Needed: a part that holds a gripper's rail square to the beam above it. It sits in the inner corner, under the beam and against the rail's side. The datum is the corner where the beam's underside meets the rail's side face.

- Beam and rail are 20 mm slotted profiles. The beam's groove runs away from the rail along the middle of its underside. The rail's groove lies 10 mm below the beam.
- Groove mouths are 5.2 mm wide. M4 slot nuts behind them leave the outer 1 mm of the mouth free.
- M4 cap heads are 7 mm across. Both screws are driven with the part in place.
- Other parts slide past 20 mm below the beam, so nothing may hang lower.
- In a crash the rail pulls at its screw with up to 550 N.
- Low mass matters; 200 a year.

Squareness needs a long guide, so a tongue 5 mm wide runs the block's full 36 mm in the beam's 5.2 mm groove. The play of 0.2 mm allows about 0.3° of tilt. The tongue is 0.8 mm high, inside the 1 mm that the nuts leave free. It is interrupted for 6 mm at the screw, where a 4.5 mm hole would leave slivers 0.25 mm thick.

The block is sawn from 20 mm square 6061-T6 bar and then milled. Below the tongue it is 19.2 mm high, clear of the parts that slide past.

A pocket, open underneath and at the far end, saves mass and lets a key reach both screws. It is 14 mm wide, enough for the 7 mm heads, and leaves 3 mm walls. Taken as a strip clamped between the side walls, the end wall sees about 55 MPa at 550 N. Each side also carries a 5 mm groove, 1 mm deep, which leaves 2 mm of wall there.

CAD program (CadQuery, mm):

```python
"""Connector block. Its end at x = 0 lies on the rail, its top at z = 0 under the beam."""

import cadquery as cq

PROFILE = 20
M4_CLEAR = 4.5
BLOCK_LENGTH, BLOCK_WALL, BLOCK_HOLE = 36, 3, 24
BLOCK_POCKET_CORNER = 3.2  # open underneath
BLOCK_GROOVE_WIDTH, BLOCK_GROOVE_DEPTH = 5, 1
TONGUE_WIDTH, TONGUE_HEIGHT, TONGUE_GAP = 5, 0.8, 6  # in the beam's groove, so that the block's end squares the rail
BLOCK_HEIGHT = PROFILE - TONGUE_HEIGHT

pocket = (
    cq.Workplane("XY", origin=(BLOCK_WALL + BLOCK_LENGTH, 0, -BLOCK_WALL))
    .rect(2 * BLOCK_LENGTH, PROFILE - 2 * BLOCK_WALL)
    .extrude(-BLOCK_HEIGHT)
    .edges("|Z")
    .fillet(BLOCK_POCKET_CORNER)
)
grooves = (
    cq.Workplane("XY", origin=(BLOCK_LENGTH / 2, 0, -PROFILE / 2))
    .pushPoints([(0, side * PROFILE / 2) for side in (-1, 1)])
    .box(BLOCK_LENGTH, 2 * BLOCK_GROOVE_DEPTH, BLOCK_GROOVE_WIDTH)
)
tongue = (
    cq.Workplane("XY")
    .box(BLOCK_LENGTH, TONGUE_WIDTH, TONGUE_HEIGHT, centered=(False, True, False))
    .cut(
        cq.Workplane("XY", origin=(BLOCK_HOLE, 0, 0))
        .rect(TONGUE_GAP, TONGUE_WIDTH)
        .extrude(TONGUE_HEIGHT)
    )
)

block = (
    cq.Workplane("XY", origin=(0, 0, -BLOCK_HEIGHT))
    .box(BLOCK_LENGTH, PROFILE, BLOCK_HEIGHT, centered=(False, True, False))
    .cut(pocket)
    .cut(grooves)
    .union(tongue)
    .copyWorkplane(cq.Workplane("XY"))
    .pushPoints([(BLOCK_HOLE, 0)])
    .hole(M4_CLEAR, BLOCK_WALL)
    .copyWorkplane(cq.Workplane("ZY"))
    .pushPoints([(-PROFILE / 2, 0)])
    .hole(M4_CLEAR, BLOCK_WALL)
)

result = block
```
